The base carries a welding robot's swivelling arm and houses the cables that coil below it. Datum: floor level on the swivel axis, x forward, z up; mm.

- Pedestal: four M16 studs on a 260 square.
- Swivel reducer: 176 spigot, face at z 120, eight M10 threads facing down on a 150 circle. It is greased from below.
- Fixed cable tube: 80 flange, 4 thick, under the reducer; bore 54.
- Connector panel at x −246: 194 × 118, centred at z 70, six M5 at y 0 and ±88, z 19 and 121.
- Bottom cover: 286 disc, four M4 on a 276 circle; a drain hole of 6 at x −122.
- Cables: three clamps on M8 studs, at x −90, y 38; x −70, y 72; and x −48, y 106; an M8 earth screw at x −92, y −57. All four enter from below at z 74.
- Stop pin: 20 diameter, upright at x −165, seated at z 129; takes 19 kN 25 above its seat.
- The arm's rim turns above z 163. A dog sweeps radii 152 to 173 down to z 139.
- Overturning moment in an overrun: 4,000 N m.
- Dust and some water; 2,000 a year.

The base stands still, so weight does no harm, and it needs a closed cable room with thick places for screws. Sand-cast iron gives both in one piece, with a core for the room.

A drum of 153 mm radius at its foot tapers to about 150 mm, inside the dog's path, and ends at z 160, 3 mm below the rim. A rear box, with its roof at z 130, passes under the dog and carries the panel. The drum's wall is about 8 mm round the cable room.

The deck under the reducer is milled to 20 mm. In an overrun the worst M10 sees 4 × 4,000 / (8 × 0.15) = 13 kN. The foot is 300 mm square and 18.5 mm thick under the stud washers.

The stop pin sits in a reamed hole 30 mm deep, with a 46 mm boss below the roof. Grease enters through a hole drilled into the deck, which ribs thicken there. Holes through the drum drain the trough round the reducer, and a groove under the foot drains the cable room through the hole in the bottom cover. The rear box drains into the drum, since its floor is at z 19 and the core's way between the two has its floor at z 18, over 8 mm of iron. A sill at z 22 there would keep a puddle up to 3 mm deep in the box.

CAD program (build123d, mm):

```python
"""Base."""

import functools
import math
from typing import NamedTuple
from build123d import *

WAYS = {"+X": (1, 0, 0), "-X": (-1, 0, 0), "+Y": (0, 1, 0), "-Y": (0, -1, 0), "+Z": (0, 0, 1), "-Z": (0, 0, -1)}
PITCH = {3: 0.5, 4: 0.7, 5: 0.8, 6: 1, 8: 1.25, 10: 1.5, 12: 1.75, 16: 2}
CLEAR = {3: 3.4, 4: 4.5, 5: 5.5, 6: 6.6, 8: 9, 10: 11}
LEAD = 0.5  # lead-in chamfer of seats and spigots
SLOT_PLAY, SLOT_TRAVEL = 0.02, 2  # a dowel's slot is this much wider and longer than the dowel
HOME_PIN = 4


class Seat(NamedTuple):
    """A machined round recess, open toward way; at is the middle of its floor. A fitting one has a lead-in at the height mouth."""
    way: str
    at: tuple
    d: float
    high: float
    mouth: float = 0


class Spigot(NamedTuple):
    """A machined round pilot that stands toward way; at is the middle of the face round it, which is that wide."""
    way: str
    at: tuple
    d: float
    high: float
    wide: float


class Flat(NamedTuple):
    """A machined rectangular face, open toward way; at is its middle, about which it may be turned."""
    way: str
    at: tuple
    long: float
    wide: float
    high: float
    corner: float = 0
    turn: float = 0


class Slot(NamedTuple):
    """A milled slot for a dowel of that diameter, open toward way; at is the middle of its floor. Its flanks fit, and its length takes up what the dowel's place strays."""
    way: str
    at: tuple
    d: float
    high: float
    turn: float


class Holes(NamedTuple):
    """Like holes with their mouths at the given points; the way of slanted ones is a vector. kind: drill, tap or ream."""
    way: str
    at: list
    d: float
    deep: float
    kind: str = "drill"
    through: bool = False


def facing(way, at=(0, 0, 0)):
    """The plane through a point that looks along way."""
    return Plane(at, (0, 1, 0) if way[1] == "X" else (1, 0, 0), WAYS[way]) if way in WAYS else Plane(at, z_dir=way)


def spaced(count, first=0):
    return [first + 360 * k / count for k in range(count)]


def ring(way, at, circle, angles):
    """Points on a bolt circle."""
    return [tuple(facing(way, at).from_local_coords(Vector(circle / 2, 0).rotate(Axis.Z, a))) for a in angles]


def home(way, at, deep, through=False):
    """One of the two holes that a setting pin or bridge joins when an axis stands at its zero."""
    return Holes(way, [at], HOME_PIN, deep, "ream", through)


def oblong(u0, u1, v0, v1, radius=0):
    return [(u, v, radius) if radius else (u, v) for u, v in ((u0, v0), (u1, v0), (u1, v1), (u0, v1))]


def at_z(z, points):
    return [(p[0], p[1], z) for p in points]


MOTOR_BOLTS = spaced(4, 45)
EIGHT = spaced(8, 22.5)
FOOT, FOOT_HIGH, FOOT_HOLES, DRUM_R, DRUM_HIGH = 300, 20, 260, 153, 160
BOX_END, BOX_HALF, BOX_LOW, BOX_HIGH, IRON_WALL = -246, 100, 10, 130, 8
DECK_LOW = 100
DECK = 120
S_CARRIER_D = 176
S_CARRIER_CIRCLE = 150
TUBE_BORE = 54
ANCHORS = [(x * FOOT_HOLES / 2, y * FOOT_HOLES / 2, FOOT_HIGH - 1.5) for y in (-1, 1) for x in (1, -1)]  # the arm's moment needs all four
S_CARRIER_SCREWS = ring("+Z", (0, 0, DECK_LOW), S_CARRIER_CIRCLE, EIGHT)
PANEL_Z = (BOX_LOW + BOX_HIGH) / 2
PANEL_SCREWS = [(BOX_END, y, PANEL_Z + z) for y in (-88, 0, 88) for z in (-51, 51)]
POWER_SOCKET = (-60, 0)
POWER_SCREWS = [(POWER_SOCKET[0] + x, y) for x in (-16, 16) for y in (-51.5, 51.5)]
BASE_CLIPS = [(-90, 38, 74), (-48, 106, 74), (-70, 72, 74)]
EARTH = (-92, -57, 74)
S_STOP, STOP_PIN_D, STOP_PIN_DEEP, STOP_COLLAR = (-165, 0, BOX_HIGH - 1), 20, 30, 3  # a soft pin, which bends in an overrun and so limits the blow
PIN_KEEPER = S_STOP[0] - 19.5, 0, S_STOP[2] + STOP_COLLAR  # the pin slips in, and a screw and washer outside the head's rim hold its collar down
S_HOME = -150, 55
TRAY_D = 286
TRAY_Z = 8
TRAY_SCREWS = ring("+Z", (0, 0, TRAY_Z), 276, MOTOR_BOLTS)
BASE_EYES, BOX_SCREW = [(-214, y, BOX_HIGH + 3) for y in (-84, 84)], (-208, -31, BOX_HIGH + 1)  # threads for M10 eyebolts; the outer earth screw
TROUGH = DECK - 6
DECK_TOOLING = Holes("+Z", ring("+Z", (0, 0, TROUGH), 236, MOTOR_BOLTS), 7, 14, through=True)  # they hold the casting on the mill, and are plugged
TROUGH_DRAINS = [Holes(tuple(Vector(x, y).normalized()), [(x, y, z)], 8, 18) for x, y, z in ring("+Z", (0, 0, TROUGH + 3.5), 2 * DRUM_R - 3, (65, 115))]  # outward through the drum
WEEP_WAY = Flat("-Z", (-148, 0, 3), 24, 12, 3, 5)
GALLERY = (96, 136)
BASE_PORT = Holes("+Y", [(0, DRUM_R - 1.7, DECK - 12)], 10, 14, "tap")  # the grease inlet, below the reducer
GREASE_WAYS = [Holes("+Y", BASE_PORT.at, 8.5, 85), Holes("+Z", [(0, GALLERY[1] / 2 - 4, DECK)], 8, 13)]
PANEL_FACE = Flat("-X", (BOX_END, 0, PANEL_Z), 2 * BOX_HALF + 4, BOX_HIGH - BOX_LOW + 4, 8)
BASE_CUTS = [
    Flat("-Z", (0, 0, 0), 400, 380, 6),
    Seat("-Z", (0, 0, TRAY_Z), TRAY_D + 1, TRAY_Z),
    WEEP_WAY,
    Holes("-Z", TRAY_SCREWS, 4, 9, "tap", True),
    Seat("-Z", (0, 0, DECK_LOW), 172, 6),
    *[Seat("-Z", at, 28, 5) for at in (*BASE_CLIPS, EARTH)],
    Holes("-Z", at_z(0, ANCHORS), 18, FOOT_HIGH, through=True),
    Holes("-Z", [(132, 102, 0), (-102, -132, 0)], 16, FOOT_HIGH, "ream", True),
    Holes("-Z", [(100, 132, 0)], 12, FOOT_HIGH, "ream", True),
    Holes("-Z", [*BASE_CLIPS, EARTH], 8, 12, "tap"),
    Seat("+Z", (0, 0, DECK + 3), 204, 6),
    Seat("+Z", (0, 0, DECK), S_CARRIER_D, 3, 3),
    Seat("+Z", (0, 0, DECK - 4), 80, 4, 4),
    *[Seat("+Z", at, 32, 4) for at in ANCHORS],
    Holes("+Z", at_z(DECK, S_CARRIER_SCREWS), CLEAR[10], DECK - DECK_LOW, through=True),
    DECK_TOOLING,
    *[Seat("+Z", at, 28, 4) for at in (*BASE_EYES, BOX_SCREW, PIN_KEEPER, S_STOP)],
    Holes("+Z", [PIN_KEEPER], 6, 11, "tap"),
    Holes("+Z", [S_STOP], STOP_PIN_D, STOP_PIN_DEEP, "ream"),
    Holes("+Z", BASE_EYES, 10, 18, "tap"),
    Holes("+Z", [BOX_SCREW], 8, 11, "tap", True),
    home("+Z", (*S_HOME, BOX_HIGH), 12),
    PANEL_FACE,
    Holes("-X", PANEL_SCREWS, 5, 11, "tap"),
    Holes("-X", [(BOX_END, y, PANEL_Z + z) for y, z in POWER_SCREWS], 6, 3),  # room for the tips of the socket's screws
    *GREASE_WAYS,
    BASE_PORT,
    *TROUGH_DRAINS,
]


def outline(way, level, corners, inset=0):
    """A polygon (u, v, corner radius) across way, at that coordinate; u and v are the other two of x, y, z."""
    k = "XYZ".index(way[1])
    plane = facing(way, tuple(level * (i == k) for i in range(3)))
    points = [tuple(plane.to_local_coords(Vector(*c[:2][:k], level, *c[:2][k:])))[:2] for c in corners]
    with BuildSketch(plane) as sketch:
        Polygon(*points, align=None)
        for point, corner in zip(points, corners):
            if len(corner) > 2:
                fillet(sketch.vertices().sort_by_distance(point)[0], corner[2])
        if inset:
            offset(amount=-inset)
    return sketch.sketch


def slab(axis, start, end, corners, edge=0, draft=0, inset=0):
    """A polygon drawn along an axis, with draft and a rounded edge at its end."""
    way = "+-"[end < start] + axis
    with BuildPart() as part:
        extrude(outline(way, start, corners, inset), abs(end - start), taper=draft)
        if edge:
            fillet(part.faces().sort_by(Axis((0, 0, 0), WAYS[way]))[-1].edges(), edge)
    return part.part


def parted(axis, low, level, high, corners, edge=0, draft=1):
    """A polygon drawn both ways from a mould's parting at that level, with draft."""
    with BuildPart() as part:
        add([slab(axis, level, end, corners, edge, draft) for end in (low, high) if end != level])
    return part.part


def turned(profile, way="+Z", at=(0, 0, 0)):
    """A closed profile (radius, length along way, corner radius) revolved about the line through at."""
    with BuildPart() as part:
        revolve(outline("-Y", 0, profile), Axis.Z)
    return part.part.moved(facing(way, at).location)


def boss(way, at, d, long, edge=0, draft=0):
    """A round boss that stands on at."""
    tip = d / 2 - long * math.tan(math.radians(draft))
    return turned([(0, 0), (d / 2, 0), (tip, long, edge) if edge else (tip, long), (0, long)], way, at)


def drilled(holes):
    """Diameter and full depth of the drill that makes or prepares these holes."""
    if holes.kind == "tap":
        return round(holes.d - PITCH[holes.d] + 0.01, 1), holes.deep + (1 if holes.through else 2.5 * PITCH[holes.d])
    if holes.kind == "ream":
        return holes.d - (0.25 if holes.d > HOME_PIN else 0.1), holes.deep + 1
    return holes.d, holes.deep + 0.5 * holes.through


def room_of(cut):
    """The solids that a seat, spigot, flat, slot or set of holes takes away."""
    if isinstance(cut, Slot):
        with BuildPart() as part:
            with BuildSketch(facing(cut.way, cut.at)):
                SlotCenterToCenter(SLOT_TRAVEL, cut.d + SLOT_PLAY, cut.turn)
            extrude(amount=cut.high)
        return [part.part]
    if isinstance(cut, Flat):
        with BuildPart() as part:
            with BuildSketch(facing(cut.way, cut.at)):
                RectangleRounded(cut.long, cut.wide, cut.corner, cut.turn) if cut.corner else Rectangle(cut.long, cut.wide)
            extrude(amount=cut.high)
        return [part.part]
    r = cut.d / 2
    if isinstance(cut, Spigot):
        return [turned([(r, 0), (cut.wide / 2, 0), (cut.wide / 2, cut.high), (r, cut.high)], cut.way, cut.at)]
    if isinstance(cut, Seat):
        mouth = [(r, cut.high - LEAD), (r + LEAD, cut.high)] if cut.mouth == cut.high else [(r, cut.high)]
        return [turned([(0, 0), (r, 0), *mouth, (0, cut.high)], cut.way, cut.at)]
    d, deep = drilled(cut)
    if cut.through:
        end = [(r, -deep), (0, -deep)]
    else:
        end = ([(r, -cut.deep), (d / 2, -cut.deep)] if d < cut.d else []) + [(d / 2, -deep), (0, -deep - 0.3 * d)]
    hole = turned([(0, 0), (r, 0), *end])
    return [hole.moved(facing(cut.way, at).location) for at in cut.at]


def machine(*cuts):
    """Cuts seats, flats and holes into the part that is being built."""
    add([room for cut in cuts for room in room_of(cut)], mode=Mode.SUBTRACT)


@functools.cache
def base_body():
    """The base as its pattern forms it, parted at the underside of the rear box."""
    foot = oblong(-FOOT / 2, FOOT / 2, -FOOT / 2, FOOT / 2, 14)
    with BuildPart() as part:
        add(turned([(0, -3), (DRUM_R - 0.4, -3), (DRUM_R, BOX_LOW), (DRUM_R - 2.8, DRUM_HIGH, 2), (0, DRUM_HIGH)]))
        add(slab("Z", BOX_LOW, FOOT_HIGH, foot, edge=3, draft=2))
        add(slab("Z", BOX_LOW, -3, foot, draft=2))
        add([parted("Z", -3, BOX_LOW, FOOT_HIGH, oblong(130, 156, -36, 36, 3), draft=2).rotate(Axis.Z, angle) for angle in (0, -90)])  # pads
        add(turned([(0, BOX_LOW), (DRUM_R + 9, BOX_LOW), (DRUM_R + 9, FOOT_HIGH - 0.3), (DRUM_R, FOOT_HIGH + 0.2, 6), (DRUM_R - 1, FOOT_HIGH + 10), (0, FOOT_HIGH + 10)]) & slab("Z", 0, DECK, foot, inset=4))
        add(slab("Z", BOX_LOW, BOX_HIGH, oblong(BOX_END - 5, -90, -BOX_HALF, BOX_HALF), edge=4, draft=1.1))
        add(slab("Z", BOX_LOW, BOX_HIGH - 5, oblong(-168, -70, -112, 112, 10), edge=5, draft=1.1))
        add([boss("+Z", (x, y, BOX_HIGH - 2), d, z + 4 - BOX_HIGH, draft=10) for (x, y, z), d in ((S_STOP, 27), (PIN_KEEPER, 21), (BOX_SCREW, 20), *[(at, 24) for at in BASE_EYES])])
        add(turned([(0, DECK + 5), (96, DECK + 5, 2), (99, TROUGH, 4), (DRUM_R - 13, TROUGH, 6), (DRUM_R - 11, DRUM_HIGH + 1), (0, DRUM_HIGH + 1)]), mode=Mode.SUBTRACT)
        add(slab("Z", TROUGH - 1, TROUGH + 4, oblong(-11, 11, 90, DRUM_R - 6), edge=3, draft=10))  # rib over the grease way
    return part.part


@functools.cache
def base_room():
    """The cable room under the deck and in the rear box"""
    half, inner = BOX_HALF - IRON_WALL - 1, DRUM_R - IRON_WALL
    with BuildPart() as part:
        add(turned([(0, -30), (inner - 13, -30), (inner - 12, -3), (inner - 12, 12, 3), (inner, 20, 5), (inner - 2, DECK_LOW + 2, 6), (92, DECK_LOW + 2, 3), (88, DECK_LOW - 2),
                    (TUBE_BORE / 2 + 1, DECK_LOW - 2, 12), (TUBE_BORE / 2 + 1, DECK + 5), (TUBE_BORE / 2, DECK + 30), (0, DECK + 30)]))
        add(slab("X", -100, -165, oblong(-half, half, BOX_LOW + 8, DECK_LOW - 4, 8)))  # its floor is 1 under the rear box's, which drains over it into the drum
        add(slab("X", -160, BOX_END + 16, oblong(-half - 1, half + 1, BOX_LOW + 9, BOX_HIGH - 9, 8)))
        add(slab("X", BOX_END + 20, BOX_END - 6, oblong(-80, 80, PANEL_Z - 43, PANEL_Z + 43, 8)))
        add([turned([(0, -2), (9, -2), (11, 32), (0, 32)], "+Z", at) for at in (*BASE_CLIPS, EARTH)], mode=Mode.SUBTRACT)
        add(slab("Z", DECK_LOW + 3, DECK_LOW - 1.5, oblong(-11, 11, 80, DRUM_R - 4), edge=3, draft=10), mode=Mode.SUBTRACT)  # rib under the grease way
        add([boss("-Z", (x, y, BOX_HIGH), d, long, 4, draft=3) for (x, y, _), d, long in ((S_STOP, 46, 42), (PIN_KEEPER, 20, 20), *[(at, 36, 26) for at in BASE_EYES])], mode=Mode.SUBTRACT)
    return part.part


def base_casting():
    return base_body() - base_room()


with BuildPart() as part:
    add(base_casting())
    machine(*BASE_CUTS)

result = part.part
```
